Behind the nut of a guitar, the face of the head has a pocket where a key reaches the neck's adjusting rod. Close it with something the player can take off with a small screwdriver, perhaps twice a year.

Measured from the nut's back along the head's flat face, the pocket, joined to the nut by a groove 6 mm wide, runs from 4 to 28 mm. It is 14 mm wide between 11 and 21 mm, with round ends. The wood around it is sound and can be drilled 9 mm deep.

Strings pass about 6 mm above the face and must not touch anything. The two nearest tuner collars, 14.4 mm in diameter, are centred 47 mm from the nut and 26 mm to each side. No load but a careless thumb. The part is in plain view, under the player's eyes. We build 3,000 guitars a year, one cover each.

A flat plate does the job, so the choice is about looks and cost. Black ABS, injection moulded, comes out finished, with its screw holes in it.

It is 2 mm thick, stiff enough across a 14 mm pocket and 4 mm below the strings. The outline starts 29 mm wide against the nut and tapers to a rounded tip at 42 mm. At the pocket's far full-width point, 21 mm out, it is still 19 mm wide, so it overlaps the edge by over 2 mm a side. The taper keeps it well clear of the tuner collars.

Three 2 mm wood screws hold it: two at 5 mm from the nut, 9 mm to each side, and one at 36 mm on the centreline. All three miss the pocket. Their holes are 2.2 mm and countersunk, so the heads lie flush under the strings.

The part in OpenSCAD (millimetres):

```openscad
/* Rod cover. */

$fn = 96;

COVER_L = 42;
COVER_W = 29;
COVER_T = 2;
COVER_SCREWS = [[36, 0], [5, 9], [5, -9]];

TIP_R = 4.5;
SCREW_D = 2.2;
CSK_D = 4;

eps = 0.01;

// Points of the arc from a through b to c
function arc(a, b, c, n = 48) =
    let (
        u = b - a,
        v = c - a,
        w = c - b,
        centre = a + [v.y * (u * u) - u.y * (v * v),
                      u.x * (v * v) - v.x * (u * u)] / (2 * cross(u, v)),
        r = norm(a - centre),
        start = atan2(a.y - centre.y, a.x - centre.x),
        sweep = 2 * atan2(cross(u, w), u * w)
    )
    [for (i = [0:n])
        let (t = start + sweep * i / n)
        centre + r * [cos(t), sin(t)]];

module outline() {
    polygon(concat(
        arc([0, COVER_W / 2], [COVER_L / 2, COVER_W / 3], [COVER_L - TIP_R, TIP_R]),
        arc([COVER_L - TIP_R, -TIP_R], [COVER_L / 2, -COVER_W / 3], [0, -COVER_W / 2])
    ));
    translate([COVER_L - TIP_R, 0])
        circle(r = TIP_R);
}

// Through hole with a 90 degree countersink at the top face
module csk_hole() {
    translate([0, 0, -eps])
        cylinder(h = COVER_T + 2 * eps, d = SCREW_D);
    translate([0, 0, COVER_T - CSK_D / 2])
        cylinder(h = CSK_D / 2 + eps, r1 = 0, r2 = CSK_D / 2 + eps);
}

module cover() {
    difference() {
        linear_extrude(COVER_T)
            outline();
        for (p = COVER_SCREWS)
            translate(p)
                csk_hole();
    }
}

cover();
```
